This part carries a cold tape spool above the hollow shaft that turns it, on a lunar rover. The spool must stay at 92 K while the shaft is at about 220 K.

Requirements, with heights from the part's lower end:

- Shaft: bored 8.04 mm up to height 4, then widening to 9 mm. A 2 mm cross pin sits at 2.2.
- Spool head: bored 9 mm up to height 26, then 8.04 mm from 26.5 to its top at 31. A second 2 mm cross pin, parallel to the first, sits at 28.6.
- Both pins are pressed into the metal ends.
- A 1 mm lead and thin sensor wires pass up the middle, beside the pins.
- Heat let through: 0.05 W at most.
- Torque 1 N m, when the spool's brake holds; side pull 10 N at the top.
- Two a year.

Heat decides this part, so it is a thin tube of a poor conductor: phenolic laminate, 8 mm outside and 6.5 mm inside, sawn to 31 mm. Its section is 17 mm² and 22.5 mm of it stands free between the two seats. With 0.4 W/m K and 128 K across it, 0.4 × 17×10⁻⁶ × 128 / 0.0225 = 0.04 W gets through.

The wall still has to carry the spool. A 10 N pull at the top bends it by about 9.5 MPa at the lower seat, and the torque shears it by 18 MPa. The pin holes are the weak place. If the pins took all of the 1 N m, they would press the 0.75 mm wall with about 92 MPa. So both ends are also bonded with epoxy, and the holes are reamed to 2.02 mm for a close fit. The bore leaves 2.2 mm on each side of a pin for the leads.

CAD program (FreeCAD, mm):

```python
"""Spool insulator. z is the height above the ground under the rover; the tube's lower end lies at 181."""

import FreeCAD as App
import Part
from FreeCAD import Vector

LEFT = Vector(0, -1, 0)
BOND_LINE = 0.02
REEL_PILOT_TOP = 212
INSULATOR_D = 8
INSULATOR_BORE = 6.5
INSULATOR_Z = 181
INSULATOR_PINS_Z = (183.2, 209.6)
INSULATOR_PIN = (2, 10)

# The drills stand out 1 mm on each side of the tube
INSULATOR_HOLES = [
    Part.makeCylinder((INSULATOR_PIN[0] + BOND_LINE) / 2, INSULATOR_D + 2, Vector(0, INSULATOR_D / 2 + 1, z), LEFT)
    for z in INSULATOR_PINS_Z
]

height = REEL_PILOT_TOP - INSULATOR_Z
base = Vector(0, 0, INSULATOR_Z)
tube = Part.makeCylinder(INSULATOR_D / 2, height, base)
tube = tube.cut(Part.makeCylinder(INSULATOR_BORE / 2, height, base))
tube = tube.cut(INSULATOR_HOLES)

result = tube
Part.show(result)
```
